A robot's forearm leaves its elbow joint at a right angle, and this piece makes the turn. Take the joint's axis as z and its seat as z = 0, with the joint above: it has an outside of 118 mm, a socket of 102 mm bore and 12.5 mm depth, ten radial M4 screws at 6.9 mm from the seat and a dowel at 47.5 mm radius toward +x. The forearm seats at x = 68.5 mm, centred on z = −54.7 mm and pointing along +x, with an outside of 83 mm, a socket of 73 mm bore and 10.5 mm depth, eight radial M3 screws at 5.5 mm and a dowel 33.75 mm below its centre. In each ring the screws are evenly spaced, with the dowel midway between two, and they sit in thread locker under a rubber band. Wires run through, splashes must stay out, the drive loads the piece with up to 202 N m, and 500 are wanted yearly.

Two round seats of different size at a right angle call for a casting. I use A356 in a gravity mould. The sections change smoothly from the 118 mm circle to the 83 mm one, so there is no corner outside to hurt anyone and no sharp turn inside for the wires.

The wall is 4 mm. The hollow starts 6 mm behind each seat and is wider than both mouths, so it needs a sand core. Where the bores meet the hollow, moving wires would chafe on a square edge, so both rims have a 2 mm radius, shaped by the core.

Each seat carries a spigot with an O-ring groove. The small one is the weakest place: 71.4 mm across at the groove's root with a 62 mm bore, it sees at most 202,000 / 15,400 mm³ = 13 MPa. Its wall of about 5.4 mm takes the M3 threads, and the large one's 7 mm takes the M4. Only the spigots and their seats are milled, and the dowel holes fix the turn of one link against the other.

The part in build123d (millimetres):

```python
"""Elbow."""

from collections import namedtuple
from dataclasses import dataclass
from functools import cache
from math import cos, pi, radians, sin, tan
from build123d import *

FOREARM_OFFSET = 16.3  # from the robot's upright first axis to the forearm's centre line; the elbow joint's seat lies LARGE.port_x from that axis
RATIO, GEAR_EFFICIENCY = 100, 0.8
SEAM_PLAY = 0.12
SEAM_DRAW = 0.1  # a seam's threads lie this much nearer the shoulder than their countersinks
LEAD = 0.5  # lead-in chamfer
PITCH = {2: 0.4, 3: 0.5, 4: 0.7, 6: 1, 8: 0.5, 10: 1.5, 12: 0.75, 19: 1, 20: 1.5}  # by thread size; this piece has M3 and M4
DOWEL, DOWEL_LENGTH = 3, 8
BEARING_WIDTH = 7
WAVE_GAP = 1
END_TURNS = 4
WINDING_GAP = 1
BULKHEAD = 1.5
O_RING_CORD, O_RING_GROOVE, SEAM_RING_Z = 1, (1.5, 0.8), 2
SEAL_GROOVE = (2.4, 1.3)
SEAL_GAP = 0.5
BOARD = 1.6
BOARD_GAP = 8
BOARD_ANGLES, RING_ANGLES = (30, 112, 248, 330), (64, 180, 296)  # the boards' spacers and the brake ring's screws
SHEET = 1
SHIM, DISC, LINING = 0.3, 2.5, 1
BRAKE_POCKET = WAVE_GAP + SHIM + DISC + LINING
FORK_WIDTH = 6
Encoder = namedtuple("Encoder", "sensor pairs pole outside bits")
TRACK_PITCH = 3.6
ENCODER_GAP = 1.4


@dataclass(frozen=True)
class JointSize:
    """One size of joint module. Origin: middle of the output face; +z toward the cap, +x toward the side port."""

    name: str
    barrel: float  # diameters of housing and side port
    port: float
    port_z: float  # the port's axis above the output face, and its shoulder from the joint's axis
    port_x: float
    ring: float  # seam: widths of bright ring and band; groove, spigot and bore diameters
    band: float
    groove: float
    spigot: float
    spigot_length: float
    port_bore: float
    screw: int
    seam_screws: tuple  # count, length
    slants: tuple  # cap band's lower edge, housing's rim, band's upper edge: height above the port's axis, angle
    cap_band: float
    cap_top: float
    cap_edge: float
    posts: tuple  # radius and angles of the four posts under the cap screws
    post_length: float
    room: float
    web: float  # from here on all is inside
    gear: tuple  # hat-type strain wave gear: diameter, length, screw circle, screw length
    spline: tuple  # its rigid ring, likewise
    cup: float
    bearing: tuple  # number, bore, outside
    input_bore: float
    plate: float
    stator: tuple  # outside, bore, length
    sleeve: float
    shaft: tuple  # outside, bore
    tube: tuple
    guide_r: float
    catch_r: float
    slider_r: float
    disc_r: float
    preload_strip: tuple  # wave springs: width and thickness. This one preloads the bearings with 40 N
    slip_strip: tuple  # this one presses the brake disc with 107 N (large) or 49 N (small)
    solenoid_y: float
    lead_y: float
    low_spacer: float
    encoder: Encoder
    set_angle: float  # of the encoder hubs' set screws, where the housing's rim is low
    grip: float  # bore of the cable bushes
    power_stack: str  # the connector between power and control board, and its pins for each pole of the 48 V
    rail_pins: int
    motor_watts: int
    torque_constant: float  # N m an ampere; at full speed both windings give back 40 V
    amps: tuple  # lasting and peak
    speed: int  # degrees a second
    grams: tuple  # rigid ring, flexspline, wave generator, stator, rotor

    front = property(lambda j: j.ring + j.band + 0.3)
    seam_z = property(lambda j: j.ring + j.band / 2)
    socket = property(lambda j: j.spigot_length + 0.5)
    seam_root = property(lambda j: j.spigot - 2 * O_RING_GROOVE[1])
    seam_ring = property(lambda j: j.spigot - 2 * O_RING_CORD)
    dowel_r = property(lambda j: (j.spigot + j.port_bore) / 4)
    gear_z = property(lambda j: j.socket + j.web)
    seal_bore = property(lambda j: j.gear[0] - 2 * (SEAL_GAP + SEAL_GROOVE[1]))
    seal_z = property(lambda j: j.gear_z - 2.7)
    race_z = property(lambda j: j.gear_z + j.spline[1])
    plate_z = property(lambda j: j.gear_z + j.gear[1])
    seat_z = property(lambda j: j.plate_z + j.plate)
    sleeve_z = property(lambda j: j.plate_z + 1)
    stator_top = property(lambda j: j.seat_z + 1 + j.stator[2])
    input_top = property(lambda j: j.stator_top - 9)
    stack_top = property(lambda j: j.stator_top - END_TURNS)
    relief_top = property(lambda j: j.stator_top + WINDING_GAP)
    deck = property(lambda j: j.relief_top + BULKHEAD + BRAKE_POCKET)
    snap_z = property(lambda j: j.sleeve_z - BEARING_WIDTH)
    lining_bore = property(lambda j: 2 * j.guide_r + 6)
    lobe_r = property(lambda j: j.catch_r + 2)
    arm_y = property(lambda j: j.slider_r - 2)
    pivot_x = property(lambda j: -j.slider_r - FORK_WIDTH / 2 - 0.5)
    pivot_length = property(lambda j: 2 * (j.arm_y + SHEET + 2))
    tab_y = property(lambda j: j.solenoid_y + 3.5)
    motor_ring_z = property(lambda j: j.board_z(0) - ENCODER_GAP)
    output_ring_z = property(lambda j: j.board_z(0) + BOARD + ENCODER_GAP)
    sensor_r = property(lambda j: j.encoder.pairs * j.encoder.pole / pi - TRACK_PITCH / 2)
    post_top = property(lambda j: j.deck + j.post_length)
    ear_r = property(lambda j: j.slider_r + 11.5)
    ear_points = property(lambda j: [polar(j.ear_r, angle)[:2] for angle in RING_ANGLES])
    spacer_points = property(lambda j: [polar(j.posts[0], angle)[:2] for angle in BOARD_ANGLES])
    bush_x = property(lambda j: j.room / 2 - 10)
    board_r = property(lambda j: j.room / 2 - 0.8)
    o_rings = property(lambda j: (j.cup + 2, j.gear[2] - 9))
    torques = property(lambda j: [round(amps * j.torque_constant * (RATIO + 1) * GEAR_EFFICIENCY) for amps in j.amps])

    def board_z(self, level):
        return self.deck + self.low_spacer + level * (BOARD + BOARD_GAP)

    @property
    def post_angles(self):
        return [side * angle for angle in self.posts[1:] for side in (1, -1)]

    @property
    def post_points(self):
        return [polar(self.posts[0], angle)[:2] for angle in self.post_angles]

    @property
    def stack_places(self):
        """x, y and turn of the board-to-board connectors."""
        return {"Signal": (-self.encoder.outside / 2 - 11, 0, 90), "Power": (*polar(self.posts[0] - 11, 143)[:2], 53)}


LARGE = JointSize(
    "Large", barrel=118, port=114, port_z=72, port_x=71,
    ring=3, band=7.8, groove=111, spigot=102, spigot_length=12, port_bore=88, screw=4, seam_screws=(10, 10),
    slants=((50, 23), (54, 21.5), (61, 20)), cap_band=124, cap_top=85.5, cap_edge=5,
    posts=(50.5, 43, 143), post_length=50, room=110,
    web=6, gear=(110, 34, 102, 35), spline=(85, 10, 77, 12), cup=64, bearing=(6807, 35, 47), input_bore=29, plate=4,
    stator=(92, 52, 30), sleeve=39, shaft=(30, 25), tube=(23, 20),
    guide_r=20, catch_r=24, slider_r=30, disc_r=30, preload_strip=(2.5, 0.4), slip_strip=(5, 0.45), solenoid_y=36,
    lead_y=-40.5, low_spacer=22, encoder=Encoder("iC-MU", 64, 1.28, 56, 19), set_angle=150, grip=4.3,
    power_stack="Heavy", rail_pins=8, motor_watts=500, torque_constant=0.125, amps=(13, 20), speed=180, grams=(560, 570, 310, 560, 150))
SMALL = JointSize(
    "Small", barrel=85, port=83, port_z=70.5, port_x=61,
    ring=2.5, band=6, groove=80, spigot=73, spigot_length=10, port_bore=62, screw=3, seam_screws=(8, 8),
    slants=((26, 27), (29, 25), (34.5, 23)), cap_band=89, cap_top=56.5, cap_edge=4,
    posts=(34.5, 50, 130), post_length=45, room=78.5,
    web=4.5, gear=(80, 26.5, 74, 30), spline=(60, 6.5, 54, 10), cup=44, bearing=(6805, 25, 37), input_bore=19, plate=3,
    stator=(64, 38, 20.5), sleeve=28, shaft=(22, 17.5), tube=(16, 14),
    guide_r=15, catch_r=17.5, slider_r=23, disc_r=23, preload_strip=(2.5, 0.3), slip_strip=(3.5, 0.3), solenoid_y=28,
    lead_y=-27.3, low_spacer=20, encoder=Encoder("iC-MU150", 32, 1.5, 34, 18), set_angle=135, grip=4,
    power_stack="Power", rail_pins=4, motor_watts=150, torque_constant=0.1, amps=(4, 6.7), speed=225, grams=(240, 260, 130, 200, 45))
ELBOW_X, ELBOW_Z = 68.5, FOREARM_OFFSET - LARGE.port_x
CAST_WALL = 4
ELBOW_ROWS = (
    (LARGE.barrel / 2, 0, -LARGE.barrel / 2, 0, LARGE.barrel / 2),
    (59.3, -3.4, -57, -27, 59), (60.3, -6.6, -48, -54, 58), (61.8, -9.3, -30, -76, 56.5),
    (63.8, -11.4, -4, -91, 53.5), (66, -12.8, 29, -97, 48),
    (ELBOW_X, ELBOW_Z + SMALL.port / 2, ELBOW_X, ELBOW_Z - SMALL.port / 2, SMALL.port / 2))
ELBOW_END_WALL = 6
ELBOW_RIM = 2  # radius where each bore meets the hollow, so that moving wires don't chafe
Bore = namedtuple("Bore", "at way d depth kind through sink", defaults=("drill", False, 0))  # kind: drill, tap, ream, flat
DOWN = (0, 0, -1)


def polar(r, angle, z=0):
    return (r * cos(radians(angle)), r * sin(radians(angle)), z)


def spaced(count, first=0):
    return [first + 360 * k / count for k in range(count)]


def tap_drill(hole):
    """Diameter and depth of the hole that is drilled for a thread."""
    pitch = PITCH[hole.d]
    return hole.d - pitch, hole.depth + (0 if hole.through else min(3 * pitch, 2.1))


def section(corners, plane=Plane.XZ):
    """A closed outline through corners; a third number is a chamfer there, or a radius if negative."""
    with BuildSketch(plane) as outline:
        with BuildLine():
            Polyline(*[c[:2] for c in corners], close=True)
        make_face()
        for x, y, size in (c for c in corners if len(c) == 3):
            corner = outline.vertices().sort_by_distance((x, y, 0))[0]
            if size > 0:
                chamfer(corner, size)
            else:
                fillet(corner, -size)
    return outline.sketch


def turned(corners, place=Location(), mode=Mode.ADD):
    """Revolves an outline of radii and heights about the z axis of place."""
    revolve(section(corners).moved(place), Axis.Z.located(place), mode=mode)


def ring_outline(bore, outside, z0, z1):
    return [(bore / 2, z0), (outside / 2, z0), (outside / 2, z1), (bore / 2, z1)]


@cache
def hole_form(hole):
    r = hole.d / 2
    corners = [(0, -1), (hole.sink / 2 + 1, -1), (r, hole.sink / 2 - r)] if hole.sink else [(0, -0.01), (r, -0.01)]
    corners += [(r, hole.depth)]
    if hole.kind == "tap" and not hole.through:
        core, depth = tap_drill(hole)
        corners += [(core / 2, hole.depth), (core / 2, depth)]
    if hole.kind == "ream" and not hole.through:
        corners += [(r - 0.1, hole.depth), (r - 0.1, hole.depth + 1)]
    point = 0 if hole.through or hole.kind == "flat" else corners[-1][0] / tan(radians(59))
    with BuildPart() as form:
        turned(corners + [(0, corners[-1][1] + point)])
    return form.part


def drilled(holes):
    add([hole_form(h._replace(at=None, way=None)).moved(Plane(h.at, z_dir=h.way).location) for h in holes], mode=Mode.SUBTRACT)


def point(place, at):
    return tuple((place * Pos(*at)).position)


def heading(place, way):
    return tuple((place * Pos(*way)).position - place.position)


def placed(place, holes):
    return [h._replace(at=point(place, h.at), way=heading(place, h.way)) for h in holes]


def seam_groove(j):
    r, low, top = (j.spigot - SEAM_PLAY) / 2, SEAM_RING_Z - O_RING_GROOVE[0] / 2, SEAM_RING_Z + O_RING_GROOVE[0] / 2
    return [(r, low), (j.seam_root / 2, low), (j.seam_root / 2, top), (r, top)]


def spigot_outline(j):
    r = (j.spigot - SEAM_PLAY) / 2
    return [(j.port_bore / 2, -1), (r, -1), *seam_groove(j), (r, j.spigot_length, LEAD), (j.port_bore / 2, j.spigot_length)]


def seam_angles(j):
    return spaced(j.seam_screws[0], 180 / j.seam_screws[0])


def spigot_holes(j):
    wall = (j.spigot - j.port_bore) / 2
    threads = [Bore(polar(j.spigot / 2, a, j.seam_z - SEAM_DRAW), polar(-1, a), j.screw, wall + 0.5, "tap", True) for a in seam_angles(j)]
    return threads + [Bore((j.dowel_r, 0, j.spigot_length), DOWN, DOWEL, DOWEL_LENGTH / 2, "ream")]


ELBOW_SEAM = Pos(ELBOW_X, 0, ELBOW_Z) * Rot(0, 90, 0)


@cache
def elbow_body(inset=0):
    with BuildPart() as body:
        for x0, z0, x1, z1, half in ELBOW_ROWS:
            across = Vector(x0 - x1, 0, z0 - z1)
            with BuildSketch(Plane(((x0 + x1) / 2, 0, (z0 + z1) / 2), across, across.cross(Vector(0, 1, 0)))):
                with BuildLine():
                    for side in (1, -1):  # two half ellipses
                        a, b = side * (across.length / 2 - inset), side * (half - inset)
                        Spline(*[(a * cos(radians(t)), b * sin(radians(t))) for t in range(0, 181, 10)])
                make_face()
        loft()
    return body.part


def elbow_room():
    with BuildPart() as room:
        add(elbow_body(CAST_WALL))
        split(bisect_by=Plane.XY.offset(-ELBOW_END_WALL), keep=Keep.BOTTOM)
        split(bisect_by=Plane(ELBOW_SEAM).offset(-ELBOW_END_WALL), keep=Keep.BOTTOM)
        fillet(room.faces().filter_by(GeomType.PLANE).edges(), 2)
        for j, seam in ((LARGE, Location()), (SMALL, ELBOW_SEAM)):
            turned(ring_outline(0, j.port_bore, -ELBOW_END_WALL - 2, j.spigot_length + 1), seam)
        # Only the hollow's two end faces have an inner edge: the bores' rims
        fillet([e for face in room.faces().filter_by(GeomType.PLANE) for wire in face.inner_wires() for e in wire.edges()], ELBOW_RIM)
    return room.part


def elbow_holes():
    return spigot_holes(LARGE) + placed(ELBOW_SEAM, spigot_holes(SMALL))


with BuildPart() as elbow:
    add(elbow_body())
    turned(spigot_outline(LARGE))
    turned(spigot_outline(SMALL), ELBOW_SEAM)
    add(elbow_room(), mode=Mode.SUBTRACT)
    drilled(elbow_holes())

result = elbow.part
```
